The air regulators of a balancing arm sit in an open sheet-metal box on the arm's side. Close it, so that dust and drips stay out while the operator can still turn both knobs.

The box is 350 wide and 380 high outside, and 100 deep. From the middle of its open face, four M6 standoffs end level with the rim at 80 left and right, two of them 145 up and two 140 down. The two knobs are 40 in diameter, at 70 left and right and 60 down, and stand 23.5 proud of the rim.

The lid comes off for service with a hex key. It carries no load beyond a knock in passing, and it needs no seal. 60 a year.

A shallow tray that slips over the box sheds drips past the joint, which a flat plate would not. It is laser cut from 1.5 mm DC01 and its four edges are folded up, so it needs no tool of its own; then it is powder coated.

Outside it is 356 x 386, which leaves 1.5 mm all round between rim and box for bending tolerance and paint. The rim is 16 deep overall and covers 14.5 of the box's sides. It also stiffens the sheet against knocks.

The lid rests on the standoffs, held by four M6 screws through 6.6 holes. The upper and lower pairs sit at different distances from the middle, so it goes on only one way up.

Two holes of 42 give the knobs 1 mm of air all round.

The part in CadQuery (millimetres):

```python
"""Box lid, lying on its outer face with the rim toward +Z. The origin is the middle of that face, and the box's up is -Y."""

import math

import cadquery as cq

CLEAR = {5: 5.5, 6: 6.6, 8: 9, 10: 11, 12: 13.5}
BOX_W = 350
BOX_H = 380
BOX_T = 1.5
LID_RIM = 16
BOX_POSTS = [(x, y) for x in (-80, 80) for y in (-140, 145)]  # from the box's middle with y up, as are the regulators
REGULATORS = ((-70, -60), (70, -60))
LID_W, LID_H = BOX_W + 4 * BOX_T, BOX_H + 4 * BOX_T
LID_HOLES = [((x, -y), CLEAR[6]) for x, y in BOX_POSTS] + [((x, -y), 42) for x, y in REGULATORS]
width = LID_W
height = LID_H
depth = LID_RIM
holes = LID_HOLES

bend = 2 * BOX_T
diag = math.sqrt(0.5)
edge = (
    cq.Workplane("XZ")
    .moveTo(0, 0)
    .threePointArc((bend * diag, bend - bend * diag), (bend, bend))
    .lineTo(bend, depth)
    .lineTo(BOX_T, depth)
    .lineTo(BOX_T, bend)
    .threePointArc((BOX_T * diag, bend - BOX_T * diag), (0, BOX_T))
    .close()
)

sheet = cq.Workplane("XY").rect(width - 2 * bend, height - 2 * bend)
for at, d in holes:
    sheet = sheet.moveTo(*at).circle(d / 2)
sheet = sheet.extrude(BOX_T)

# one rim for each pair of opposite sides
for turn, reach, length in ((0, width, height), (90, height, width)):
    rim = (
        cq.Workplane("XZ", origin=(reach / 2 - bend, 0, 0))
        .moveTo(0, 0)
        .threePointArc((bend * diag, bend - bend * diag), (bend, bend))
        .lineTo(bend, depth)
        .lineTo(BOX_T, depth)
        .lineTo(BOX_T, bend)
        .threePointArc((BOX_T * diag, bend - BOX_T * diag), (0, BOX_T))
        .close()
        .extrude(length / 2 - bend, both=True)
    )
    for side in (turn, turn + 180):
        sheet = sheet.union(rim.rotate((0, 0, 0), (0, 0, 1), side))

result = sheet
```
